An optical sensor tells the robot that it has the ball. Hold it on the shelf so that it looks straight ahead.

The datum is the midpoint between two M4 threads in the shelf's top, 13 mm apart across the robot. The sensor's axis runs forward over that point, 22 above the shelf, and its front face is 35 ahead. It is an M12 x 1 barrel of 20 g, threaded from 1 to 37 mm behind that face, and comes with two thin nuts, 18 across flats and 6 thick. We want to shift it a few millimetres along its axis when setting it up.

The shelf ends 29 ahead of the datum at the nearest. Expect knocks, no steady load. Six a year.

The sensor weighs 20 g, so 2 mm sheet is plenty. A 5052 angle, laser cut and bent once, gives a foot for the shelf and an upright leg for the barrel.

The barrel passes through a 12.4 mm hole and is clamped between its two nuts. Turning them shifts it along its axis, so the bracket needs no slots.

The leg's face stands 20 mm ahead of the screws, still 9 mm behind the shelf's edge. It is 26 mm wide, against 20.8 over the nuts' corners, and 36 mm high. The nuts' lowest corners stay 11 mm up, clear of the bend.

The foot is 30 mm long with two 4.5 mm holes. The barrel lies partly over them, so the bracket is screwed down first and the sensor goes in after.

The part in CadQuery (millimetres):

```python
"""Sensor bracket. X points forward, Y to the left and Z up from the shelf's top; the datum between the threads is at (132, -62, 0)."""

import cadquery as cq

CLEAR = {3: 3.4, 4: 4.5, 5: 5.5, 8: 9, 12: 13}
BEND_R = {2: 2, 3: 4, 8: 12}  # inside radius by sheet thickness
SHELF_Z, SHELF_T = 107, 5
SHELF_TOP = SHELF_Z + SHELF_T
SENSOR_X, SENSOR_Y, SENSOR_Z, SENSOR_BRACKET = 152, -62, 134, (30, 26, 36)  # M12 x 1 barrel
SENSOR_SCREWS = [(132, SENSOR_Y + s * 6.5) for s in (-1, 1)]
THIN = 2


def angle_piece(foot, height, width, t):
    """A folded angle with its heel on the Y axis: the foot runs to -X, the leg up."""
    bend = BEND_R[t] + t
    return (
        cq.Workplane("XZ")
        .moveTo(-foot, 0)
        .lineTo(-bend, 0)
        .tangentArcPoint((0, bend), relative=False)
        .lineTo(0, height)
        .lineTo(-t, height)
        .lineTo(-t, bend)
        .tangentArcPoint((-bend, t), relative=False)
        .lineTo(-foot, t)
        .close()
        .extrude(width / 2, both=True)
        .edges("|X and >Z")
        .fillet(3)
        .edges("|Z and <X")
        .fillet(3)
    )


foot, width, height = SENSOR_BRACKET
bracket = (
    angle_piece(foot, height, width, THIN)
    .translate((SENSOR_X, SENSOR_Y, 0))
    .copyWorkplane(cq.Workplane("XY", origin=(0, 0, THIN)))
    .pushPoints(SENSOR_SCREWS)
    .hole(CLEAR[4], THIN)
    .copyWorkplane(cq.Workplane("YZ", origin=(SENSOR_X, 0, 0)))
    .pushPoints([(SENSOR_Y, SENSOR_Z - SHELF_TOP)])
    .hole(12.4, THIN)
)

result = bracket
```
